- Keeps a drone's folding arm at either end of its 137° swing, yet lets a hand move it.
- Origin on the pivot axis at the floor of the hollow stub; +x points along the open arm; mm.
- Above: the arm's flat eye, underside at z 3.5; it can rise 0.2 on its pivot. At both ends of the swing a radial groove, 0.7 deep with 45° sides, stands over the −x side, from radius 6 to 9.5.
- Through the space: the pivot's seat, about 8.1 across, and a screw tube, about 6.4 across, at x −21.
- The floor is round about the pivot, radius 8.8 (9.9 from 1.2 up), and runs on toward −x.
- The rotor twists the arm with up to 8.5 mN·m. A push of 2 to 4 N at 55 mm from the pivot should free it.
- Owners fold it before and after every flight. 400,000 a year.

The space under the eye is only 3.5 mm high but long, so I use a leaf that bridges the floor. It is 33.2 mm long, 1.3 mm thick and stands on a foot at each end. Acetal springs back well and slides easily on the arm; moulding forms leaf, feet and ridge together.

The ridge sits at a radius of 7.7 mm and has 45° flanks to match the groove. Unbent, it would stand 0.7 mm higher than the groove allows, so it always presses and the arm can't rattle. It lifts the eye through its 0.2 mm of play, which leaves 0.5 mm of bend in the groove, or about 4 N. Between the grooves the leaf bends 1.2 mm, and I estimate 10 N there. With friction of 0.3, the ridge holds 10 × 1.3/0.7 × 7.7 mm = 0.14 N·m; rubbing at the pivot makes it about 0.15, or 2.7 N at 55 mm. That is about 18 times the rotor's twist.

The side force would push the leaf along the floor. Its two holes fit closely round seat and screw tube, which take that force.

The model, in build123d:

```python
"""Detent spring. Heights count from the ground on which the drone stands, so the stub's floor lies at z 28.5. Drawn unbent, its ridge into the arm by the preload. It drops over pivot post and screw tube, which take the side force, and stands on a foot at each end."""

import math
from build123d import *

WALL = 1.0
DRAFT = 2
RIB_DRAFT = 0.6
STUB_BOTTOM = 27.5
POST_SEAT_D = 8
PILLAR_AT = -21
LEAF_FROM, LEAF_TO, LEAF_TOP, LEAF_THICK, LEAF_FOOT = -26.6, 6.6, 31.7, 1.3, 1
LEAF_WIDTH, LEAF_TAIL_WIDTH, LEAF_PLAY = 13, 11, 0.15
DETENT_R, DETENT_LENGTH, DETENT_CREST, DETENT_RAMP = 7.7, 2.4, 0.5, 45
DETENT_RISE, DETENT_PRELOAD = 0.7, 0.7  # 4 N in the groove and 10 N out of it: the arm lets go at 0.15 N m, against the rotor's 0.0085
BODY_SINK_D = 4.3
ARM_BOTTOM = 32


def tan(degrees):
    return math.tan(math.radians(degrees))


def both_sides(half):
    """An outline that is symmetric about the y axis, from its +x half."""
    return [*half, *((-x, y) for x, y in reversed(half))]


def along_arm(half):
    """An outline that is symmetric about the x axis, from its +y half."""
    return [*((x, -y) for x, y in half), *reversed(half)]


def oblong(x0, x1, y0, y1):
    return [(x0, y0), (x1, y0), (x1, y1), (x0, y1)]


def inset(outline, by):
    """An anticlockwise outline moved inward, its corners kept sharp."""
    moved = []
    for a, b, c in zip([outline[-1], *outline], outline, [*outline[1:], outline[0]]):
        m, n = (Vector(p[1] - q[1], q[0] - p[0]).normalized() for p, q in ((a, b), (b, c)))
        corner = Vector(b) + (m + n) * (by / (1 + m.dot(n)))
        moved.append((corner.X, corner.Y))
    return moved


def facet(*corners):
    return Face(Wire.make_polygon(corners))


def prism(outline, *levels):
    """An outline lofted through levels (z, inset), with plane walls."""
    rims = [[(x, y, z) for x, y in inset(outline, by)] for z, by in levels]
    walls = [facet(a[k - 1], a[k], b[k], b[k - 1]) for a, b in zip(rims, rims[1:]) for k in range(len(outline))]
    return Solid(Shell([facet(*rims[0]), *walls, facet(*rims[-1])]))


def drafted(outline, z0, z1, draft=DRAFT, by=0):
    """An outline extruded from z0 to z1; it narrows on the way, or widens if draft is negative."""
    return prism(outline, (z0, by), (z1, by + abs(z1 - z0) * tan(draft)))


def rib(x0, x1, y0, y1, z0, z1, draft=RIB_DRAFT):
    """A rib or steel blade with this plan at its tip z1, that widens toward its root z0."""
    return drafted(oblong(x0, x1, y0, y1), z1, z0, -draft)


def across_x(profile, half=60):
    """A (y, z) profile extruded to both sides."""
    return Solid.extrude(facet(*((-half, y, z) for y, z in profile)), (2 * half, 0, 0))


def detent_wedge(crest, base, r0, r1):
    """A radial wedge along +x, from its crest down to base."""
    foot = DETENT_CREST / 2 + (crest - base) / tan(DETENT_RAMP)
    return Pos((r0 + r1) / 2, 0) * across_x(both_sides([(foot, base), (DETENT_CREST / 2, crest)]), (r1 - r0) / 2)


under = LEAF_TOP - LEAF_THICK
with BuildPart() as leaf:
    with BuildSketch(Plane.XY.offset(under)):
        Polygon(*along_arm([(LEAF_FROM, LEAF_TAIL_WIDTH / 2), (-DETENT_R, LEAF_WIDTH / 2), (LEAF_TO, LEAF_WIDTH / 2)]), align=None)
        Circle(POST_SEAT_D / 2 + LEAF_PLAY, mode=Mode.SUBTRACT)
        with Locations((PILLAR_AT, 0)):
            SlotCenterToCenter(0.4, BODY_SINK_D + 2 * (WALL + LEAF_PLAY) + 0.1, mode=Mode.SUBTRACT)
    extrude(amount=LEAF_THICK)
    half = LEAF_TAIL_WIDTH / 2 - 0.1
    add([rib(x, x + LEAF_FOOT, -half, half, under, STUB_BOTTOM + WALL, 0) for x in (LEAF_FROM, LEAF_TO - LEAF_FOOT)])
    add(detent_wedge(ARM_BOTTOM + DETENT_RISE + DETENT_PRELOAD, LEAF_TOP, -DETENT_R - DETENT_LENGTH / 2, -DETENT_R + DETENT_LENGTH / 2))

result = leaf.part
```
